Eighteen glass bottles, 69 mm across and 0.53 kg each when full, stand on this base of a carrying rack, in three columns and six rows at 76.2 mm pitch. Spilt water must run out. From the middle of the base, two end walls 16 mm thick and 229.4 mm wide stand centred at 235.84 mm front and rear. Each is clamped from above by M5 screws 76.2 mm either side of the middle, which reach to 2 mm above the underside. The rack sits in a tray with a raised locator at each end, 5 mm high. The front one is 100.3 mm wide, the rear one 72.3 mm, and their inner faces are 471.7 mm apart. A robot finds the bottles by position, so the rack must not go in back to front. It is wetted daily with dilute acid; 120 are made a year.

HDPE stands the acid and is kind to glass. At this volume it is routed from 12 mm sheet, 229.4 × 487.7 mm.

Each bottle stands in a 70 mm pocket, which holds it within 0.5 mm of its place. The pocket leaves 2.69 mm of floor. A 46 mm hole through it drains the water and leaves a ledge under the bottle's rim.

The four M5 threads are cut in the full 12 mm, so the screws engage over 10 mm. Notches 6 mm deep at the ends drop over the tray's locators with 1 mm to spare above. They are 101 mm wide in front and 73 mm at the rear: turned round, the narrow notch cannot pass the wide locator. Their 4.5 mm corners suit the router's cutter.

CAD program (CadQuery, mm):

```python
"""Rack floor."""

import cadquery as cq

LOCATORS = ((-1, 96), (1, 68))
LOCATOR_H = 5
RACK_W = 229.4
RACK_L = 487.68
RACK_R = 8
RACK_PITCH, RACK_COLUMNS, RACK_ROWS, RACK_HOLE, RACK_DRAIN, RACK_SEAT = 76.2, 3, 6, 70, 46, 2.69
RACK_FLOOR_T = 12
RACK_END_T = 16
RACK_SCREWS = [(x * RACK_PITCH, y * (RACK_L - RACK_END_T) / 2) for y in (-1, 1) for x in (-1, 1)]
NOTCH_WIDER, NOTCH_L, NOTCH_R = 5, 8.8, 4.5  # the notches seat on the tray's locators, with 0.5 to 1 of play

floor = (
    cq.Workplane("XY")
    .box(RACK_W, RACK_L, RACK_FLOOR_T, centered=(True, True, False))
    .edges("|Z")
    .fillet(RACK_R)
    .faces(">Z")
    .workplane(origin=(0, 0, RACK_FLOOR_T))
    .rarray(RACK_PITCH, RACK_PITCH, RACK_COLUMNS, RACK_ROWS)
    .cboreHole(RACK_DRAIN, RACK_HOLE, RACK_FLOOR_T - RACK_SEAT)
    .faces(">Z")
    .workplane(origin=(0, 0, RACK_FLOOR_T))
    .pushPoints(RACK_SCREWS)
    .hole(5)  # tapped M5
)

for end, width in LOCATORS:
    notch = (
        cq.Workplane("XY", origin=(0, end * RACK_L / 2, 0))
        .box(width + NOTCH_WIDER, 2 * NOTCH_L, LOCATOR_H + 1, centered=(True, True, False))
        .edges("|Z")
        .fillet(NOTCH_R)
    )
    floor = floor.cut(notch)

result = floor
```
